- Purpose: a status light's window round the nose of a robot arm, filling a notch between chassis and hood.
- Datum: the nose's vertical axis at the chassis' seam, x forward.
- Outer surface to follow (x, ±y in mm): 21, 46.2; 35, 41.8; 45, 35; 51.5, 25; 54.7, 13; 55.5, 0. It leans inward 1° going up.
- Chassis: flat at height 0, with a rim 2 mm high standing 3.5 mm inside that outline. The lens is fixed here.
- Hood: 3 mm wall. Its notch is 9 mm high, begins at x = 22 at the seam, slopes to x = 28 at its top, and has R8 upper corners. The hood is lowered on afterwards and must find its place on the lens.
- Light: twelve side-facing green diodes on a board whose top is 3.6 mm up and whose edge is 4.5 mm inside the outline at the front.
- No load but handling; indoor use.
- Quantity: 1,000 a year.

A curved window that must pass light and survive knocks suits injection-moulded polycarbonate, tinted green.

The visible band lies flush with the hood outside. It is about 3 mm thick, and thickens inward to 5.6 mm along its top 2 mm. It stands 0.1 mm above the seam and ends 0.4 mm short of the notch all round, so that the hood never rests on it. Its ends sweep down with the notch's corners. Inside, about half a millimetre remains to the chassis' rim, which is room for glue.

The hood comes down blind, so a tongue rises 4 mm above the band, behind the hood's wall. Its outer face slopes back by about 1 mm over that height and leads the wall home. The tongue also backs the gap at the front. It thins toward its tip, which helps it leave the mould. It runs only round the front, clear of the swept ends.

The part in CadQuery (millimetres):

```python
"""Light lens. Here the nose's axis stands at x = 600 and the seam at z = 243; the dome is the hood."""

import math
import cadquery as cq

DRAFT = 2
SEAM_Z = 243
PLAN = [(252, 0), (254, 18), (259, 31), (268, 41), (282, 48), (302, 52), (330, 54.4), (370, 55.7), (415, 56), (460, 56), (505, 55.4), (545, 54), (578, 52),
        (603, 49.3), (621, 46.2), (635, 41.8), (645, 35), (651.5, 25), (654.7, 13), (655.5, 0)]
DOME_WALL = 3
SKIRT_LEAN = 1
LENS_X, LENS_H, LENS_TONGUE, LENS_LEAD = 623, 9, 4, 1


def tan(degrees):
    return math.tan(math.radians(degrees))


def side_block(points):
    """A block with the given outline in x and z, right across the part."""
    return cq.Workplane("XZ", origin=(0, 70, 0)).polyline(points).close().extrude(140)


SEAM_POINTS = [cq.Vector(x, -y, 0) for x, y in PLAN] + [cq.Vector(x, y, 0) for x, y in PLAN[-2:0:-1]]
RUN = [0.0]
for a, b in zip(SEAM_POINTS, SEAM_POINTS[1:] + SEAM_POINTS[:1]):
    RUN.append(RUN[-1] + (b - a).Length)


def ring(points):
    return cq.Edge.makeSpline(points, periodic=True, parameters=RUN)


SEAM = ring(SEAM_POINTS)


def inward(run):
    return cq.Vector(0, 0, 1).cross(SEAM.tangentAt(run, mode="parameter"))


# Each point of the seam's outline, with the way inward.
STATIONS = [(p, inward(run)) for p, run in zip(SEAM_POINTS, RUN)]


def outline(z, inset=0):
    return cq.Wire.assembleEdges([ring([p + n * inset + cq.Vector(0, 0, z) for p, n in STATIONS])])


def band(z0, inset0, z1, inset1):
    return cq.Workplane(obj=cq.Solid.makeLoft([outline(z0, inset0), outline(z1, inset1)], True))


def lens_notch(gap=0):
    """The lens' outline seen from the side: its ends sweep down to the seam."""
    return (
        side_block([
            (LENS_X - 2 + gap, SEAM_Z - 2),
            (670, SEAM_Z - 2),
            (670, SEAM_Z + LENS_H - gap),
            (LENS_X + 5 + gap, SEAM_Z + LENS_H - gap),
        ])
        .edges("|Y").edges(">Z").edges("<X")
        .fillet(8 - gap)
    )


LENS_FOOT, LENS_STEP, LENS_GAP = SEAM_Z + 0.1, SEAM_Z + LENS_H - 0.4, 0.4


def lean(z):
    return (z - SEAM_Z) * tan(SKIRT_LEAN)


back, top = DOME_WALL + 2.6, LENS_STEP + LENS_TONGUE

# its sloping face leads the dome's wall home
z0, z1 = LENS_STEP - 3, top + 1
tongue = (
    band(LENS_STEP - 2, DOME_WALL - 0.5, LENS_STEP - 0.5, DOME_WALL - 0.4)
    .union(band(LENS_STEP - 1, DOME_WALL, top, DOME_WALL + 0.3 + LENS_LEAD))
    .intersect(side_block([(LENS_X + 9 - (z1 - z0) * tan(DRAFT), z0), (700, z0), (700, z1), (LENS_X + 9, z1)]))
)

lens = (
    band(LENS_FOOT, 0, top, lean(top))
    .intersect(lens_notch(LENS_GAP))
    .union(tongue)
    .cut(band(SEAM_Z - 1, DOME_WALL - 0.1, LENS_STEP - 2, DOME_WALL + 0.1))
    .cut(band(LENS_STEP - 3, back + 0.1, top + 1, back - 0.1))
)

result = lens
```
